- Hand lever for the screw that locks a drill press table to its column. It folds over to either side, so that the user can pull from where there is room.
- Datum: the pivot pin, 4 mm in diameter, which crosses the forked head of the screw.
- Fork: a slot 6 mm wide in a round head of 16 mm. The slot's floor is 6.5 mm below the pin, and the head ends 7 mm above it.
- Folded flat, the lever passes over the iron sleeve round the column, whose surface is 7.5 mm below the pin's axis.
- It should put at least 11 N m on the screw with a pull of 150 N at its end, the most that we ask of a hand.
- 5,000 a year, for workshops with chips, cutting fluid and oily gloves.

To get 11 N m from 150 N, the hand must pull at least 73 mm from the screw. The lever reaches 78 mm and gives 11.7 N m. It is 12 mm thick, which leaves 1.5 mm above the sleeve when it lies flat.

The tang is 5.8 mm thick for the 6 mm slot and has a 4.2 mm eye, so it folds freely on the pin. Its end is rounded to 6 mm and clears the slot's floor by 0.5 mm. The shoulders begin 12 mm from the pin, beyond the fork's corners, which lie within 10.6 mm, so they never touch while it swings.

The tang is the weakest place. Where it leaves the fork, 7.4 mm from the pin, a full pull gives 150 × 70.6 / 62 mm³ = 171 MPa, which bright-drawn C45 bears easily.

Bright bar already has the right diameter, so only the ends are turned and the tang is milled and drilled. Blackening protects it without a coat that hands would wear through.

CAD program (FreeCAD, mm):

```python
"""Column lock lever."""

import FreeCAD as App
import Part
from FreeCAD import Vector

FORK_W = 6
LOCK_PIN_D = 4
COLUMN_LEVER = (12, 78)
LEVER_TANG, LEVER_EYE = (FORK_W - 0.2, 12), LOCK_PIN_D + 0.2  # the tang's thickness and length from the pin
Y = Vector(0, 1, 0)
Z = Vector(0, 0, 1)


def bore(at, way, d, depth):
    return Part.makeCylinder(d / 2, depth, at, way)


def lock_lever(d, length):
    """Its tang swings on the pin in the screw's fork; the pin lies along y."""
    r, (thick, shoulder) = d / 2, LEVER_TANG
    rod = Part.makeCylinder(r, length - 1)
    round_end = Part.makeSphere(r, Vector(0, 0, 0), Z, -90, 0, 360)
    tip = Part.makeCone(r, r - 1, 1, Vector(0, 0, length - 1))
    lever = rod.multiFuse([round_end, tip]).removeSplitter()

    cheek = Part.makeBox(2 * d, d - thick / 2, shoulder + r, Vector(-d, thick / 2, -r))
    corner = [e for e in cheek.Edges
              if abs(e.CenterOfMass.y - thick / 2) < 1e-5 and abs(e.CenterOfMass.z - shoulder) < 1e-5]
    cheek = cheek.makeFillet(1, corner)
    lever = lever.cut(cheek).cut(cheek.mirror(Vector(0, 0, 0), Y))
    lever = lever.cut(bore(Vector(0, -r, 0), Y, LEVER_EYE, d))
    return lever.removeSplitter()


result = lock_lever(*COLUMN_LEVER)
Part.show(result)
```
